- Carries motor, gears and reducer of a robot's base axis, and holds their grease. Datum: that axis at the base's ledge; X forward, Y left, Z up; mm.
- Base: seat Ø204 above the ledge, twelve M6 on Ø193 clear of |Y| < 45, 6 mm dowel at (0, 96.5). The ledge's opening is Ø181, and open ahead and behind for |Y| < 45.
- Reducer on top at Z 10: flange Ø181, pilot Ø140 × 18, twelve M6 on Ø168.
- Motor below, face at Z −53, X 60: pilot Ø70 × 3, four M6 on Ø90.
- Gears: wheel Ø90, Z −31 to −19; pinion Ø35, Z −33 to −17.5.
- Cable tube Ø35 turns on the axis, in a bearing and lip seal, each 35 × 47 × 7.
- Grease goes in from the left at Z −28.
- Underneath: M4 threads for a cable bracket and five earth leads.
- 400 Nm twist; 13 kN sideways in a crash. 500 a year.

Reducer, bearing and seal must share one axis, so the case is turned from 6061-T6. Wrought metal also has no pores to weep grease.

The top stays a flange Ø204 and 10 mm thick. Below it the body is milled to Ø178, which passes the ledge, with a lug 84 mm wide left in front for the motor.

The floor is 17 mm thick: room for bearing and seal, one above the other, and for motor threads 11 mm deep that stay blind, so no grease leaks past the screws. The chamber is Ø98 round the wheel and Ø39 round the pinion. O-ring grooves seal reducer and motor.

The grease plug is sunk 3 mm into a flat at Y 87.5, so its head passes the ledge's 90.5 mm radius when the case is lifted out.

Twelve M6 at 10 Nm clamp with about 8.3 kN each: 12 × 8.3 × 0.15 × 96.5 = 1,440 Nm by friction, against 400.

The model, in CadQuery:

```python
"""J1 gear case. Z 0 is its underside, 53 below the base's ledge; LEDGE, GEAR_CASE_LOW, GEAR_CASE_TOP and INLET_Z are heights above the robot's foot."""

import math
import cadquery as cq

BREAK = 0.5  # lead-in on pilots, seats and shaft ends, and chamfer on the cut edges that a hand meets
PLAY = 0.02
TIGHT = 0.02  # the aluminium housing is this much under its bearing
PITCH = {4: 0.7, 6: 1}
CLEAR = {6: 6.6}


def polar(r, angle):
    return r * math.cos(math.radians(angle)), r * math.sin(math.radians(angle))


def ring(circle, count, first=0, at=(0, 0)):
    return [(at[0] + u, at[1] + v) for u, v in (polar(circle / 2, first + 360 * k / count) for k in range(count))]


SERVO_BOLTS, SERVO_PILOT = (90, 4, 45), (70, 3)
REDUCER_BOLTS, REDUCER_PILOT = (168, 12, 15), (140, 18)
BEARING_1 = (35, 47, 7)
GROOVE = (1.6, 2.7)
WAY_D = 5
LEDGE = 190
LEDGE_IN = 181
LEDGE_GAP = 45
GEAR_CASE, GEAR_CASE_LOW, GEAR_CASE_TOP, GEAR_CASE_BOLTS = 204, 137, 200, (193, 16, 11.25)
CASE_FLOOR, MOTOR_TAP, CASE_PIN = 17, 11, (6, (0, GEAR_CASE_BOLTS[0] / 2))  # the motor's holes end in the floor of the grease bath
INLET_Z, CASE_FLAT = 162, 87.5  # J1's grease inlet, behind a plug in the left side of the base
INLET_SEAT = (14, 3)  # its screw plug is sunk, so that it passes the ledge when the gear case is lifted out
MODULE = 1.25
PINION_TEETH = 26
WHEEL_TEETH = 70
J1_OFFSET = MODULE * (PINION_TEETH + WHEEL_TEETH) / 2
LIP_SEAL, SEAL_GAP = (35, 47, 7), 0.5
RELIEF_SCREWS = [(-72, -21), (-56, -21)]
BASE_EARTH, LINK_EARTHS = (-64, 19), [(-42, 60), (-20, 60), (-2, 60), (10, 60)]
POINT = math.tan(math.radians(20))  # of a 140 degree drill


def tapped(spots, d, depth, z, way):
    """Tapped holes in a face at height z that looks up (1) or down (-1)."""
    core, deeper = (d - PITCH[d]) / 2, depth + 2.5 * PITCH[d]
    section = [(0, -0.1), (d / 2, -0.1), (d / 2, depth), (core, depth), (core, deeper), (0, deeper + core * POINT)]
    tool = (
        cq.Workplane("XZ")
        .polyline([(r, z - way * deep) for r, deep in section])
        .close()
        .revolve(360, (0, 0), (0, 1))
        .val()
    )
    return cq.Workplane("XY").pushPoints(spots).eachpoint(lambda loc: tool.moved(loc), True)


CASE_SPOTS = [(u, v) for u, v in ring(*GEAR_CASE_BOLTS) if abs(v) > LEDGE_GAP]
CASE_HIGH, PINION_ROOM, WHEEL_ROOM = GEAR_CASE_TOP - GEAR_CASE_LOW, MODULE * (PINION_TEETH + 2) + 4, MODULE * (WHEEL_TEETH + 2) + 8
CHAMBER, TUBE_BEARING = CASE_HIGH - REDUCER_PILOT[1] - 1, CASE_FLOOR - LIP_SEAL[2] - SEAL_GAP - BEARING_1[2]
LUG_HIGH = LEDGE - GEAR_CASE_LOW
FLANGE = GEAR_CASE_TOP - LEDGE

# the turned case
outer = GEAR_CASE / 2 - PLAY
pilot = REDUCER_PILOT[0] / 2
groove, groove_z = pilot + GROOVE[0], CASE_HIGH - GROOVE[1]
wheel = WHEEL_ROOM / 2
bearing = (BEARING_1[1] - TIGHT) / 2
tube = (BEARING_1[1] - 4) / 2
body = (
    cq.Workplane("XZ")
    .polyline([
        (outer - BREAK, 0), (outer, BREAK),
        (outer, CASE_HIGH - BREAK), (outer - BREAK, CASE_HIGH),
        (groove + BREAK, CASE_HIGH), (groove, CASE_HIGH - BREAK),
        (groove, groove_z),
        (pilot + BREAK, groove_z), (pilot, groove_z - BREAK),
        (pilot, CHAMBER),
        (wheel + BREAK, CHAMBER), (wheel, CHAMBER - BREAK),
        (wheel, CASE_FLOOR),
        (bearing + BREAK, CASE_FLOOR), (bearing, CASE_FLOOR - BREAK),
        (bearing, TUBE_BEARING),
        (tube + BREAK, TUBE_BEARING), (tube, TUBE_BEARING - BREAK),
        (tube, BREAK), (tube + BREAK, 0),
    ])
    .close()
    .revolve(360, (0, 0), (0, 1))
)

# below the ledge, all outside the lug's outline is cut away
lug = (
    cq.Workplane("XY")
    .circle(LEDGE_IN / 2 - 1.5)
    .extrude(LUG_HIGH)
    .union(cq.Workplane("XY").moveTo(GEAR_CASE / 2, 0).rect(GEAR_CASE, 2 * (LEDGE_GAP - 3)).extrude(LUG_HIGH))
    .edges("|Z")
    .edges(cq.selectors.BoxSelector((70, -50, -1), (85, 50, LUG_HIGH + 1)))
    .fillet(10)
    .cut(cq.Workplane("XY").moveTo(0, CASE_FLAT + 50).rect(GEAR_CASE, 100).extrude(LUG_HIGH))
)
body = body.cut(cq.Workplane("XY").rect(600, 600).extrude(LUG_HIGH).cut(lug))

# the recess for the motor's pilot, with an O-ring on its floor, and the pinion's room
seat, seat_deep = SERVO_PILOT[0] / 2, SERVO_PILOT[1] + GROOVE[0]
body = body.cut(
    cq.Workplane("XZ", origin=(J1_OFFSET, 0, 0))
    .polyline([
        (0, 0), (seat + BREAK, 0), (seat, BREAK), (seat, seat_deep),
        (PINION_ROOM / 2, seat_deep), (PINION_ROOM / 2, CHAMBER + 2), (0, CHAMBER + 2),
    ])
    .close()
    .revolve(360, (0, 0), (0, 1))
)

# holes in the underside
body = body.cut(tapped(ring(*SERVO_BOLTS, at=(J1_OFFSET, 0)), 6, MOTOR_TAP, 0, -1))
body = body.cut(tapped([*RELIEF_SCREWS, BASE_EARTH, *LINK_EARTHS], 4, 9, 0, -1))

# holes in the top
top = cq.Workplane("XY", origin=(0, 0, CASE_HIGH))
body = body.cut(top.pushPoints(CASE_SPOTS).circle(CLEAR[6] / 2).extrude(-FLANGE - 0.1))
body = body.cut(top.pushPoints([CASE_PIN[1]]).circle(CASE_PIN[0] / 2).extrude(-FLANGE - 0.1))
body = body.cut(tapped(ring(*REDUCER_BOLTS), 6, 14, CASE_HIGH, 1))

# the grease inlet: seat of the plug, its thread, and the way into the wheel's room
inlet = cq.Workplane("XZ", origin=(0, CASE_FLAT, INLET_Z - GEAR_CASE_LOW))
for d, depth in [INLET_SEAT, (6, INLET_SEAT[1] + 9), (WAY_D, CASE_FLAT - WHEEL_ROOM / 2 + 0.5)]:
    body = body.cut(inlet.circle(d / 2).extrude(depth))

result = body
```
